The hub joins a rubber tyre to the brass centre of a robot vacuum's wheel, carrying 100 N and 0.9 N m. Depths run from the outer face: the centre is 8 mm across, knurled, 9.3 mm long, with a 6.6 mm groove at 2 to 4 mm; the tyre is 18 mm wide with a 58.6 mm bore, which is recessed to 59.8 mm over the first 1.9 mm, and from 13.4 mm has a groove 1 mm deep crossed by ten ribs 8° wide, then a lip from 16.4 mm. On the open side an 11 mm felt ring presses at 9.3 mm, a fixed boss 13.8 mm across begins at 10.1 mm and a fixed disc 55 mm across at 16.2 mm; from the disc a pin's fixed boss, 6 mm across and 16.8 mm off the axis, reaches out to 13 mm. Annual need is 300,000.

The hub is a shallow ABS cup, moulded round the brass centre so that knurl and groove lock it.

- The rim is 60 mm across, 1.4 mm more than the tyre's free bore, so the rubber grips. A 61.2 mm face on one side and a 62 mm bead on the other form a channel that keeps it there.
- The bead has ten notches for the tyre's ribs. At 30 mm radius 0.9 N m is 30 N, or 3 N a rib, so the drive does not rest on friction. A ramp on the bead leads the tyre on.
- Ten ribs 1.2 mm thick tie rim to boss. They end at a depth of 8.3 mm out to 21 mm radius, to pass both fixed bosses, and of 14.3 mm at the rim, 1.9 mm short of the disc.
- The boss is 12 mm across, which gives the felt a full face.
- Two slides in the mould form the channel.

CAD program (build123d, mm):

```python
"""Hub. Its outer face lies at z = 4.2, and depths run from there toward +z."""

from functools import cache
from math import acos, atan2, cos, degrees, dist, hypot, radians, sin, tan
from build123d import *

DRAFT = 1
FINE_DRAFT = 0.7
AXLE_END_TO = 13.5
WHEEL_Z = (4.2, 22.2)
HUB_FACE_R, HUB_FACE_THICK, HUB_RIM_R, HUB_WALL = 30.6, 1.9, 30, 1.6
HUB_BOSS_R, HUB_RIBS, HUB_RIB_THICK = 6, 10, 1.2
HUB_RIB_TO, HUB_RIB_RISE_R = (12.5, 18.5), (21, 26)             # the ribs rise toward the rim
BEAD_R, BEAD_Z, BEAD_LAND = 31, (17.6, 20.6), 1                 # the rim ends in a bead, so that the tyre lies in a channel
BEAD_NOTCHES, BEAD_NOTCH_ANGLE = 10, 8                          # ribs of the tyre lie in them and take the drive
INSERT_D = 8
INSERT_GROOVE_D, INSERT_GROOVE_Z = 6.6, (6.2, 8.2)


def polar(r, angle, at=(0, 0)):
    return (at[0] + r * cos(radians(angle)), at[1] + r * sin(radians(angle)))


def bearing(a, b):
    return degrees(atan2(b[1] - a[1], b[0] - a[0]))


def slope(angle):
    return tan(radians(angle))


def belt(circles, z=0, inset=0):
    """A face whose edge runs anticlockwise round circles (x, y, r) like a belt; a negative r is hollow."""
    circles = [(x, y, r - inset) for x, y, r in circles]
    ways = [bearing(a, b) - degrees(acos((a[2] - b[2]) / dist(a[:2], b[:2]))) for a, b in zip(circles, circles[1:] + circles[:1])]
    edges = []
    for k, c in enumerate(circles):
        on = lambda c, way: (*polar(c[2], way, c), z)
        sweep = (ways[k] - ways[k - 1] + 180) % 360 - 180
        sweep += 360 * (c[2] > 0 > sweep)
        edges.append(Edge.make_three_point_arc(on(c, ways[k - 1]), on(c, ways[k - 1] + sweep / 2), on(c, ways[k])))
        edges.append(Edge.make_line(on(c, ways[k]), on(circles[(k + 1) % len(circles)], ways[k])))
    return Face(Wire(edges))


def rounded(corners):
    """The circles of an anticlockwise polygon with rounded corners (x, y, r)."""
    circles = []
    for a, b, c in zip(corners[-1:] + corners, corners, corners[1:] + corners[:1]):
        turn = (bearing(b, c) - bearing(a, b) + 180) % 360 - 180
        r = b[2] if turn > 0 else -b[2]
        circles.append((*polar(r / cos(radians(turn / 2)), bearing(a, b) + turn / 2 + 90, b), r))
    return circles


def oblong(x0, x1, y0, y1, r=0.5):
    return rounded([(x0, y0, r), (x1, y0, r), (x1, y1, r), (x0, y1, r)])


def turned(circles, angle, at=(0, 0)):
    return [(*polar(hypot(x, y), bearing((0, 0), (x, y)) + angle, at), r) for x, y, r in circles]


def drafted(circles, z0, z1, inset=0, draft=DRAFT):
    """Two sections for a loft that narrows from z0 to z1 by its draft."""
    return [belt(circles, z0, inset), belt(circles, z1, inset + abs(z1 - z0) * slope(draft))]


def section(*points):
    """A half section (r, z) for a revolve about z."""
    return Face(Wire.make_polygon([(r, 0, z) for r, z in points]))


def post(at, r, z0, z1, draft=DRAFT):
    """A round boss or core pin, r at its root z0, that narrows toward z1."""
    tip, way = r - abs(z1 - z0) * slope(draft), Plane((*at, z0), z_dir=(0, 0, z1 - z0))
    return Solid.make_cone(r, tip, abs(z1 - z0), way) if draft else Solid.make_cylinder(r, abs(z1 - z0), way)


def insert_outside():
    r, (g0, g1) = INSERT_D / 2, INSERT_GROOVE_Z
    return [(r, WHEEL_Z[0]), (r, g0), (INSERT_GROOVE_D / 2, g0), (INSERT_GROOVE_D / 2, g1), (r, g1), (r, AXLE_END_TO)]


def hub_rim(less=0):
    """The tyre's seat with its notched bead, solid; the bead's ramp leads the tyre on."""
    (z0, z1), seat, crest = BEAD_Z, HUB_RIM_R - less, BEAD_R - less
    bead = section((seat - 1, z0), (crest, z0), (crest, z0 + BEAD_LAND), (seat + 0.2, z1), (seat - 1, z1))
    with BuildPart() as rim:
        add(post((0, 0), seat, WHEEL_Z[0] + HUB_FACE_THICK, z1, 0))
        for k in range(BEAD_NOTCHES):
            revolve(bead.rotate(Axis.Z, 360 * k / BEAD_NOTCHES + BEAD_NOTCH_ANGLE / 2), Axis.Z, 360 / BEAD_NOTCHES - BEAD_NOTCH_ANGLE)
    return rim.part


@cache
def make_hub():
    floor, inner = WHEEL_Z[0] + HUB_FACE_THICK, HUB_RIM_R - HUB_WALL
    rib = oblong(HUB_BOSS_R - 1, inner + 0.6, -HUB_RIB_THICK / 2, HUB_RIB_THICK / 2, 0.3)
    with BuildPart() as hub:
        add(post((0, 0), HUB_FACE_R, WHEEL_Z[0], floor, 0))
        chamfer(hub.edges().sort_by(Axis.Z)[0], 0.25)
        add(hub_rim())
        add(post((0, 0), inner + 0.1, BEAD_Z[1], floor, FINE_DRAFT), mode=Mode.SUBTRACT)
        for k in range(HUB_RIBS):
            loft(drafted(turned(rib, 360 * (k + 0.5) / HUB_RIBS), floor, HUB_RIB_TO[1], draft=FINE_DRAFT), ruled=True)
        revolve(section((0, HUB_RIB_TO[0]), *zip(HUB_RIB_RISE_R, HUB_RIB_TO), (0, HUB_RIB_TO[1])), Axis.Z, mode=Mode.SUBTRACT)
        add(post((0, 0), HUB_BOSS_R, floor, AXLE_END_TO))
        revolve(section((0, WHEEL_Z[0]), *insert_outside(), (0, AXLE_END_TO)), Axis.Z, mode=Mode.SUBTRACT)
    return hub.part


result = make_hub()
```
